This housing joins a robot's lower arm to its forearm. With the elbow axis as datum (x forward, y to the far side, z up), the elbow reducer's output ends at y = -54; it is 120 mm across, has eight M8 threads on a 104 mm circle and turns the housing with up to 800 N m, while its motor (70 mm pilot, four M5 on 90 mm) comes in from the far side on the same axis. The forearm's axis runs along x at z = 155, where a reducer with a 115 mm case and twelve M5 on 132 mm seats at x = 50, a 160 x 13 mm shaft seal ends at x = 122, and a gear case closes the rear at x = -20; the gears between run in oil, the 230 kg robot hangs from the housing's top by an M16 eye bolt in transport, and 300 are needed a year. At the ends of the elbow's travel (J3) a lug on the housing meets the buffers of two stop blocks, which stand 20 mm out from the lower arm's face at y = -105, 96 mm from the elbow axis. A stop block for the forearm's turn (J4) is screwed on top, at z = 254, and a conduit bracket on the near side, at y = -99, each by two M6.

Two drives cross here at right angles, one of them in an oil bath, so the shape is a hollow box with bores from several sides. Sand-cast A356 round two cores gives that at 300 a year and keeps weight off the joints below.

A web 34 mm thick separates the elbow's two sides. The reducer's output seats in a 3 mm deep pilot on one face and the motor on the other, at y = -20. Eight M8 pass through the web from the motor's well, with hardened washers, 15 mm across, under their heads, which would else sink into the aluminium. At 24 kN each they hold 0.15 × 8 × 24 kN × 0.052 m = 1,500 N m by friction, against 800.

Above, one round barrel holds seal and reducer on a common axis, bored from the front. It is 192 mm across, which leaves 16 mm round the seal. The rear is open for the gears and milled flat for the gear case.

The eye bolt's thread is 27 mm deep, in a boss that hangs into the gear room, so that it stays blind and the oil stays in.

CAD program (CadQuery, mm):

```python
"""Elbow housing."""

import math
import cadquery as cq

J4_Z = 155  # elbow up to the forearm's axis
ARM_Y = -105  # inner face of the lower arm
X, Y, Z = cq.Vector(1, 0, 0), cq.Vector(0, 1, 0), cq.Vector(0, 0, 1)
STOCK, DRAFT = 3, 1.5  # on machined faces of castings; their draft in degrees
LEAD = 0.8  # lead-in of bores in castings
PITCH = {3: 0.5, 4: 0.7, 5: 0.8, 6: 1, 8: 1.25, 10: 1.5, 12: 1.75, 16: 2}
CLEAR = {3: 3.4, 4: 4.5, 5: 5.5, 6: 6.6, 8: 9, 10: 11, 16: 18}
DOWEL = (6, 16)  # clocks one link on the next
DOWEL_SLOT = (DOWEL[0] + 0.05, 2)  # width and straight length of a radial slot for it


def at(origin, axis=Z, turn=0):
    """A place whose z points along axis."""
    plane = cq.Plane(cq.Vector(origin), Y if abs(axis.x) > 0.9 else X, axis)
    return cq.Location(plane.rotated((0, 0, turn)))


def around(centre, axis, pcd, count, start=0):
    """A bolt circle: count holes, or holes at the listed angles."""
    u, v = (Y, Z) if abs(axis.x) > 0.9 else (X, Z) if abs(axis.y) > 0.9 else (X, Y)
    angles = [360 * k / count for k in range(count)] if isinstance(count, int) else count
    return [cq.Vector(centre) + (u * math.cos(math.radians(start + a)) + v * math.sin(math.radians(start + a))) * (pcd / 2) for a in angles]


def polar(radius, angle):
    return radius * math.cos(math.radians(angle)), radius * math.sin(math.radians(angle))


def block(x0, x1, y0, y1, r):
    """The four corner circles of a rounded rectangle."""
    return [(x1 - r, y1 - r, r), (x0 + r, y1 - r, r), (x0 + r, y0 + r, r), (x1 - r, y0 + r, r)]


def tangents(circles, grow=0):
    """For each circle of an anticlockwise outline: where the outline meets it, its middle there, and where it leaves."""
    ways = [math.atan2(b[1] - a[1], b[0] - a[0]) - math.acos((a[2] - b[2]) / math.dist(a[:2], b[:2])) for a, b in zip(circles, circles[1:] + circles[:1])]
    arcs = []
    for (x, y, r), first, last in zip(circles, ways[-1:] + ways[:-1], ways):
        turns = (first, first + ((last - first) % math.tau) / 2, last)
        arcs.append([(x + (r + grow) * math.cos(t), y + (r + grow) * math.sin(t)) for t in turns])
    return arcs


def outline(circles, height=0, grow=0):
    """The band round these circles."""
    arcs = tangents(circles, grow)
    band = cq.Workplane("XY", origin=(0, 0, height)).moveTo(*arcs[-1][-1])
    for start, middle, end in arcs:
        band = band.lineTo(*start).threePointArc(middle, end)
    return band.close().val()


def slab(circles, place, above, below=0, draft=DRAFT, edge=0, grow=0):
    """An outline drawn on the parting plane and extruded to both sides with draft; edge rounds its far ends."""
    slope = math.tan(math.radians(draft))
    sections = [outline(circles, z, grow - abs(z) * slope) for z in sorted({-below, 0, above})]
    solid = cq.Workplane(obj=cq.Solid.makeLoft(sections, True))
    if edge:
        ends = [">Z"] * bool(above) + ["<Z"] * bool(below)
        solid = solid.edges(" or ".join(ends)).fillet(edge)
    return cq.Workplane(obj=solid.val().moved(place))


def spun(points, place=cq.Location()):
    """A profile of (radius, z) or (radius, z, corner radius), revolved about the z of place."""
    section = cq.Sketch().polygon([p[:2] for p in points + points[:1]])
    for r, z, corner in [p for p in points if len(p) == 3]:
        section = section.vertices(cq.NearestToPointSelector((r, z, 0))).fillet(corner).reset()
    solid = cq.Workplane("XZ").placeSketch(section).revolve(360, (0, 0, 0), (0, 1, 0))
    return cq.Workplane(obj=solid.val().moved(place))


def peg(origin, axis, d, length, draft=DRAFT):
    """A round boss or core print that narrows along axis."""
    return spun([(0, 0), (d / 2, 0), (d / 2 - length * math.tan(math.radians(draft)), length), (0, length)], at(origin, axis))


def ridged(solid, origin, axis, pull, draft=1):
    """The solid with its end at origin drafted both ways from the parting."""
    for way in (1, -1):
        plane = cq.Plane(cq.Vector(origin), axis.cross(pull), axis + pull * (way * math.tan(math.radians(draft))))
        solid = solid.cut(cq.Workplane(plane).rect(900, 900).extrude(50))
    return solid


def blended(body, boss, r):
    """The boss joined to the body, the seam between them rounded."""
    edges = cq.Compound.makeCompound(body.edges().vals() + boss.edges().vals())

    def is_seam(edge):
        return cq.Vertex.makeVertex(*edge.positionAt(0.5).toTuple()).distance(edges) > 0.01

    return body.union(boss).edges().filter(is_seam).fillet(r)


class Cut:
    """Machined features of one kind and size. spots lie on the finished face, axis points out of it."""

    def __init__(self, kind, axis, spots, d, depth, above=0, pitch=0, drilled=0):
        self.kind = kind
        self.axis = axis
        self.spots = spots
        self.d = d
        self.depth = depth
        self.above = above  # metal that stands over the face and goes too
        self.pitch = pitch
        self.drilled = drilled  # depth of a tap's core hole

    def places(self):
        return [at(p, self.axis) for p in self.spots]


def drilled(axis, spots, d, depth, above=0):
    return Cut("drill", axis, spots, d, depth, above)


def reamed(axis, spots, d, depth, above=0):
    return Cut("ream", axis, spots, d, depth, above)


def zero_hole(way, spot):
    """With its axis at zero, this hole and its mate in the next link stand side by side and take the two pins of the mastering gauge"""
    return reamed(way, [spot], 4, 7, 2)


def dowel_slot(axis, centre, pcd, angles):
    """Over the first of a reducer's dowel holes: the pilot alone centres the link, and the dowel, which is free along the radius, only clocks it. The spots are the slot's ends."""
    width, length = DOWEL_SLOT
    return Cut("slot", axis, [around(centre, axis, pcd + way * length, angles)[0] for way in (-1, 1)], width, DOWEL[1] / 2 + 1)


def tapped(axis, spots, m, depth, above=0, pitch=0, core=0):
    pitch = pitch or PITCH[m]
    return Cut("tap", axis, spots, m, depth, above, pitch, core or depth + 3 * pitch)


def bored(axis, spots, d, depth, above=0):
    """An H7 seat with a lead-in."""
    return Cut("bore", axis, spots, d, depth, above)


def sunk(axis, spots, d, depth, above=0):
    """A counterbore, a round pocket or a round facing."""
    return Cut("sink", axis, spots, d, depth, above)


def faced(axis, centre, size, above):
    return Cut("face", axis, [centre], size, 0, above)


def cutter(cut):
    """What one feature takes away."""
    if cut.kind == "face":
        return cq.Workplane("XY").rect(*cut.d).extrude(cut.above).edges("|Z").fillet(10)
    r, top = cut.d / 2, cut.above
    side = [(r, top), (r, -cut.depth), (0, -cut.depth)]
    if cut.kind == "bore":
        side = [(r + LEAD, top)] * bool(top) + [(r + LEAD, 0), (r, -LEAD), *side[1:]]
    if cut.kind == "tap" and cut.drilled > cut.depth:
        side[2:] = [(r - cut.pitch / 2, -cut.depth), (r - cut.pitch / 2, -cut.drilled), (0, -cut.drilled)]
    return spun([(0, top), *side])


def machine(part, cuts):
    """Takes the features from the part."""
    for cut in cuts.values():
        if cut.kind == "slot":
            start, end = cut.spots
            plane = cq.Plane((start + end) * 0.5, end - start, cut.axis)
            tools = cq.Workplane(plane).slot2D((end - start).Length + cut.d, cut.d).extrude(-cut.depth)
        else:
            tool = cutter(cut).val()
            tools = cq.Workplane("XY").newObject([tool.moved(place) for place in cut.places()])
        part = part.cut(tools)
    return part


class Motor:
    def __init__(self, pilot, pcd, screw):
        self.pilot = pilot
        self.pcd = pcd
        self.screw = screw


MOTOR_J3 = Motor(pilot=70, pcd=90, screw=5)


class Cycloid:
    """z = 0 is the seat of the case's flange; the carrier's face looks up, toward the motor."""

    def __init__(self, carrier, length, carrier_pcd, carrier_screws, dowels):
        self.carrier = carrier
        self.length = length
        self.carrier_pcd = carrier_pcd
        self.carrier_screws = carrier_screws
        self.dowels = dowels  # in the carrier's face: circle, angles


J3_UNIT = Cycloid(carrier=120, length=51, carrier_pcd=104, carrier_screws=8, dowels=(104, [90, 270]))  # size 42


class Wave:
    """Strain wave unit: z = 0 is the seat of its flange; the output looks up."""

    def __init__(self, pcd, screw, screws, case):
        self.pcd = pcd
        self.screw = screw
        self.screws = screws
        self.case = case


J4_UNIT = Wave(pcd=132, screw=5, screws=12, case=115)  # size 32, hollow
STOP_HOLES = {8: (-13, 13), 6: (-17, -1)}  # by their screws: M8 at J3; M6 at J4, whose block overhangs


def stop_taps(spot, depth, m=8):
    return tapped(Z, [spot + X * x for x in STOP_HOLES[m]], m, depth)


REAR_MODULE, J4_TEETH, SHAFT_TEETH = 1.5, (42, 30, 24), (36, 24)  # wheel, idler and pinion of J4; wheel and pinion of J5 and J6: 10 m/s at top speed
J4_AXIS = cq.Vector(0, 0, J4_Z)
SPLIT_X = -20
MOTOR_X = -70
J4_SEAT_X = 50
NOSE_X = 122
MOTOR_ANGLES = {"J4": 90, "J5": 22, "J6": 158}
MOTOR_AT = {j: J4_AXIS + cq.Vector(MOTOR_X, *polar(REAR_MODULE * (sum(J4_TEETH) + J4_TEETH[1] if j == "J4" else sum(SHAFT_TEETH)) / 2, a)) for j, a in MOTOR_ANGLES.items()}
OIL_Z = J4_Z + 15
ELBOW_EYE, EYE_DEPTH = cq.Vector(30, 0, 303), 27  # for an M16 eye bolt, DIN 580: the robot hangs plumb from it with the lower arm upright and the forearm level
CASE_SIDE = [(50, 106, 16), (54, 168, 36), (58, 238, 32)]
CASE = [(0, J4_Z, 80), *CASE_SIDE, (0, MOTOR_AT["J4"].z, 56), *[(-y, z, r) for y, z, r in CASE_SIDE[::-1]]]
GEAR_ROOM = [(0, J4_Z, 68), (MOTOR_AT["J5"].y, MOTOR_AT["J5"].z, 28), (0, MOTOR_AT["J4"].z, 39), (MOTOR_AT["J6"].y, MOTOR_AT["J6"].z, 28)]
CASE_SCREWS = [(s * y, z) for y, z in ((54, 102), (72, 250)) for s in (1, -1)]
CASE_DOWELS = [(s * 76, 222) for s in (1, -1)]
NOSE_R, NECK_NEAR, NECK_FAR = 96, 80, 25
NECK = [(0, 0, 85), (92, 86, 24), (18, 118, 36)]
J3_FACE, J3_MOTOR_Y = ARM_Y + J3_UNIT.length, -20
J3_LUG_ANGLE, J3_LUG_Y = 52, 103
J3_LUG = [(94.5, 2.5, 4), (114, 13.5, 4), (122, 13.5, 4)]  # half of it, outward from the axis; the slanted flanks meet the buffers flat
J4_STOP = cq.Vector(115, 0, J4_Z + 99)
BRACKET_Y = -99
BRACKET_SCREWS = [(32, 172), (74, 192)]
NECK_FIXINGS, SIDE_FIXINGS = [(-6, 126), (6, 116), (-6, 104)], [(x, -86, 248) for x in (17, 40)]  # spare, for the user's valves and hoses
NECK_RECESS = [(83, 24, 4), (101, 74, 5), (88, 62, 4)]
ELBOW_CUTS = {
    "rear face": faced(-X, (SPLIT_X, 0, 198), (210, 250), 34),
    "gear case screws": tapped(-X, [(SPLIT_X, *p) for p in CASE_SCREWS], 6, 17),
    "gear case dowels": reamed(-X, [(SPLIT_X, *p) for p in CASE_DOWELS], 6, 10),
    "front face": faced(X, J4_AXIS + X * NOSE_X, (220, 230), 7),
    "seal seat": bored(X, [J4_AXIS + X * NOSE_X], 160, 13),
    "hub room": sunk(X, [J4_AXIS + X * (NOSE_X - 13)], 150, NOSE_X - 13 - J4_SEAT_X),
    "J4 seat": bored(X, [J4_AXIS + X * J4_SEAT_X], J4_UNIT.case, 24, STOCK),
    "J4 screws": tapped(X, around(J4_AXIS + X * J4_SEAT_X, X, J4_UNIT.pcd, J4_UNIT.screws), J4_UNIT.screw, 12, core=24),
    "J3 carrier face": sunk(-Y, [Y * (J3_FACE - 3)], 134, 0, 3),
    "J3 carrier seat": bored(-Y, [Y * (J3_FACE - 3)], J3_UNIT.carrier, 3),
    "bracket face": sunk(-Y, [(x, BRACKET_Y, z) for x, z in BRACKET_SCREWS], 30, 0, 3),
    "bracket screws": tapped(-Y, [(x, BRACKET_Y, z) for x, z in BRACKET_SCREWS], 6, 12),
    "J3 motor room": sunk(Y, [Y * J3_MOTOR_Y], 124, 0, STOCK + 1),
    "J3 motor pilot": bored(Y, [Y * J3_MOTOR_Y], MOTOR_J3.pilot, 4),
    "J3 input hole": sunk(Y, [Y * (J3_MOTOR_Y - 4)], 36, 36),
    "J3 carrier screws": drilled(Y, around(Y * J3_MOTOR_Y, Y, J3_UNIT.carrier_pcd, J3_UNIT.carrier_screws, 22.5), CLEAR[8], 40),
    "J3 motor screws": tapped(Y, around(Y * J3_MOTOR_Y, Y, MOTOR_J3.pcd, 4, 45), MOTOR_J3.screw, 14),
    "stop face": faced(Z, J4_STOP, (70, 40), 18),
    "stop screws": stop_taps(J4_STOP, 10, 6),
    "J3 dowel": dowel_slot(-Y, Y * J3_FACE, *J3_UNIT.dowels),
    "neck fixings": tapped(-Y, [(x, -NECK_NEAR, z) for x, z in NECK_FIXINGS], 6, 9, core=11),
    "side fixing faces": sunk(-Y, SIDE_FIXINGS, 16, 0, 5), "side fixings": tapped(-Y, SIDE_FIXINGS, 6, 9),
    "J3 grease inlet": tapped(-X, [(-84, -39, 0)], 10, 12, 2, pitch=1, core=68),
    "oil level": tapped(Y, [(0, 89, OIL_Z)], 10, 11, 4, pitch=1, core=24),
    "eye face": sunk(Z, [ELBOW_EYE], 36, 0, 4), "eye thread": tapped(Z, [ELBOW_EYE], 16, EYE_DEPTH, core=EYE_DEPTH + 4),
    "J3 zero": zero_hole(-X, (-83.5, -68, 0)), "J4 zero": zero_hole(Y, J4_AXIS + cq.Vector(NOSE_X - 10, NOSE_R, 0)),
}


def elbow_body():
    body = spun([(0, -30), (76, -30), (NOSE_R, 36, 60), (NOSE_R, NOSE_X + 8), (0, NOSE_X + 8)], at(J4_AXIS, X))
    shrunk = [(0.8 * y, J4_Z + 0.55 * (z - J4_Z), 0.7 * r) for y, z, r in CASE]
    case = cq.Solid.makeLoft([outline(circles, x) for x, circles in ((-30, CASE), (46, CASE), (100, shrunk))], True)
    body = body.union(cq.Workplane(obj=case.moved(at((0, 0, 0), X))))
    body = body.union(slab(block(88, NOSE_X + 8, J4_Z + 60, J4_STOP.z + 2.5, 5), at((0, 0, 0), -Y), 15, 15))  # pad of the J4 stop
    body = ridged(ridged(body, (NOSE_X + 4, 0, 0), X, Y), (SPLIT_X - 4, 0, 0), -X, Y)
    neck = slab(NECK, at((0, 0, 0), -Y), NECK_NEAR, NECK_FAR, edge=5)
    lug = slab([*[(x, -y, r) for x, y, r in J3_LUG], *J3_LUG[::-1]], at((0, -60, 0), -Y, J3_LUG_ANGLE), J3_LUG_Y - 60, edge=2)
    body = body.union(blended(neck, lug, 3))
    for x, z in BRACKET_SCREWS:
        body = blended(body, peg((x, -70, z), -Y, 26, -BRACKET_Y - 68, 3), 3)
    body = body.cut(slab(NECK_RECESS, at((0, -NECK_NEAR, 0), -Y), 0, 4, draft=5, edge=2))
    return body.cut(spun([(0, 0), (71.5, 0), (70, 23, 2), (0, 23)], at((0, -NECK_NEAR - 1, 0), Y)))  # the J3 reducer turns in here


def elbow_room():
    return (
        slab(GEAR_ROOM, at((SPLIT_X - 6, 0, 0), X), 54, edge=5, grow=1)
        .union(spun([(0, 20), (54, 20), (54.5, J4_SEAT_X + STOCK), (71, J4_SEAT_X + STOCK), (72, NOSE_X + 6), (0, NOSE_X + 6)], at(J4_AXIS, X)))
        .cut(spun([(0, -EYE_DEPTH - 11), (15, -EYE_DEPTH - 11, 4), (15, 0), (0, 0)], at(ELBOW_EYE)))
    )


def elbow_well():
    """The J3 motor is sunk in here; a bay beside it cores out the neck"""
    return (
        slab([(70, 14, 6), (96, 82, 8), (30, 66, 8)], at((0, 0, 0), -Y), NECK_NEAR - 12, NECK_FAR - 12, edge=4)
        .cut(spun([(0, -40), (84, -40), (84, 140), (0, 140)], at(J4_AXIS, X)))
        .cut(spun([(0, -90), (82, -90), (82, -48), (70, -40), (70, -10), (0, -10)], at((0, 0, 0), Y)))
        .union(spun([(0, 0), (71, 0, 4), (72.5, 42), (72, 66), (0, 66)], at((0, J3_MOTOR_Y + STOCK, 0), Y)))
    )


housing = elbow_body().cut(elbow_room()).cut(elbow_well())
result = machine(housing, ELBOW_CUTS)
```
